Between a toy robot's body and the clip that carries its chest, this link turns through 181° by hand and guides two 0.6 mm leads already soldered at both ends. From its hinge axis and middle plane, the body's cheeks stand 4.4 mm to each side, with 3.26 mm holes, slightly wider beyond 7.2 mm, that end at 10.4 mm, and sprung fingers that brake whatever turns in them. The body is in two halves, with a cheek on each, which close over the link from the sides. The clip's socket opens 8.5 mm from the axis and is 5 mm deep, 5.6 mm wide and 4.1 mm high at its mouth, narrowing by 1° a side, with a 2 mm slit underneath for the leads; on one side it has a barb that reaches in to 2.45 mm from the middle plane, between 2.4 and 3.7 mm from the axis. The brake slips at an estimated 9 N·mm, and 200,000 links are needed a year.

Leads that are soldered at both ends cannot be threaded, so the link is a channel open underneath. It is 2.9 mm wide inside, for two leads side by side. The roof stops 3.4 mm before the hinge axis to let them out there, where turning moves them least.

One end is a taper that wedges into the clip's socket. At the other, two prongs carry 3.2 mm pins that pass right through the cheeks' holes, with short hubs to centre the link between the cheeks.

The clip's barb drops into one of two side notches, which are cut over the full height, so the mould needs no slide. The notches leave the prongs about 0.95 mm thick and 4.1 mm deep. Bending there is 9 / (2 × 0.95 × 4.1² / 6) = 1.7 MPa, little for ABS.

The mould parts through the pins, and its core forms the channel.

The part in CadQuery (millimetres):

```python
"""Lower strut. The origin is at the taper's end, in the middle plane; the hinge axis lies at y = 13.5, and the channel opens towards -z."""

import math
import cadquery as cq

DRAFT = math.tan(math.radians(1))
LEAD_IN = 0.3
END_PLAY = 0.2  # along a running pin
BRAKE_PIN = 3.2  # diameter of the pins that the fingers brake
STRUT_LENGTH = 13.5
STRUT_HALF, STRUT_R, STRUT_WALL, STRUT_ROOF = 2.8, 2.05, 1.35, 1.15  # half its width and half its height
STRUT_PRONG = 3.4  # the roof ends so far short of the hinge axis, to let the leads out
CLIP_HALF = 5
CLIP_SIDE = 1.4
CLIP_X = STRUT_HALF + CLIP_SIDE
CLIP_CATCH = (9.8, 11.1)
CLIP_BARB = 0.35
HINGE_X = CLIP_X + 0.2  # the hubs run between cheeks that stand so far out
EYE_X = 10.4


def inset(corners, by):
    """The outline moved inward by so much."""
    spots = [cq.Vector(x, y) for x, y in corners]
    moved = []
    for k, here in enumerate(spots):
        a, b = (here - spots[k - 1]).normalized(), (spots[(k + 1) % len(spots)] - here).normalized()
        spot = here + cq.Vector(-a.y - b.y, a.x + b.x) * (by / (1 + a.dot(b)))
        moved.append((spot.x, spot.y))
    return moved


def both_sides(half):
    """A whole outline from its right half."""
    return [*half, *((-x, y) for x, y in reversed(half))]


pin_end = EYE_X + LEAD_IN

inner, plug, end = STRUT_HALF - STRUT_WALL, STRUT_R - CLIP_HALF * DRAFT, STRUT_LENGTH + STRUT_R
outline = [(0, LEAD_IN - plug), (LEAD_IN, -plug), (CLIP_HALF, -STRUT_R), (end, -STRUT_R)]
plan = [(STRUT_HALF - LEAD_IN, 0), (STRUT_HALF - (CLIP_HALF - 1) * DRAFT, 1), (STRUT_HALF, CLIP_HALF), (STRUT_HALF, end + 1)]
leans = [(-STRUT_R - 1, 0.06), (0, 0), (STRUT_R + 1, 0.06)]

sections = [
    cq.Wire.makePolygon([cq.Vector(x, y, z) for x, y in inset(both_sides(plan), lean)], close=True)
    for z, lean in leans
]
channel = (
    cq.Workplane("YZ")
    .polyline([*outline, *((y, -z) for y, z in reversed(outline))])
    .close()
    .extrude(STRUT_HALF + 1, both=True)
    .edges("|X and >Y")
    .fillet(STRUT_R - 0.05)
    .intersect(cq.Workplane(obj=cq.Solid.makeLoft(sections, True)))
)

# the room between the walls, below the roof
roof = (
    cq.Workplane("XY")
    .box(2 * STRUT_HALF, STRUT_LENGTH - STRUT_PRONG + 2, STRUT_ROOF + 2, centered=(True, False, False))
    .translate((0, -2, STRUT_R - STRUT_ROOF))
)
room = (
    cq.Workplane("XY", origin=(0, end / 2, -STRUT_R - 0.1))
    .rect(2 * inner, end + 2)
    .extrude(2 * STRUT_R + 1.1, taper=1)
    .cut(roof)
)

# the notch that a clip's barb catches in
notch_x = STRUT_HALF - CLIP_BARB - 0.05
notch = (
    cq.Workplane("XY")
    .box(CLIP_X - notch_x, CLIP_CATCH[1] - CLIP_CATCH[0] + 0.13, 6, centered=(False, False, True))
    .translate((notch_x, CLIP_CATCH[0] - 0.03, 0))
)

# a drafted boss, and on it a straight pin with a lead-in at its end
boss_start, boss_end, boss_r = STRUT_HALF - 0.5, HINGE_X - END_PLAY / 2, STRUT_R - 0.05
pin = (
    cq.Workplane("XY", origin=(0, STRUT_LENGTH, 0))
    .polyline([
        (boss_start, 0),
        (boss_start, boss_r),
        (boss_end, boss_r - (boss_end - boss_start) * DRAFT),
        (boss_end, BRAKE_PIN / 2),
        (pin_end - LEAD_IN, BRAKE_PIN / 2),
        (pin_end, BRAKE_PIN / 2 - LEAD_IN),
        (pin_end, 0),
    ])
    .close()
    .revolve(360, (0, 0, 0), (1, 0, 0))
)

result = (
    channel
    .cut(room)
    .cut(notch)
    .cut(notch.mirror("YZ"))
    .union(pin)
    .union(pin.mirror("YZ"))
)
```
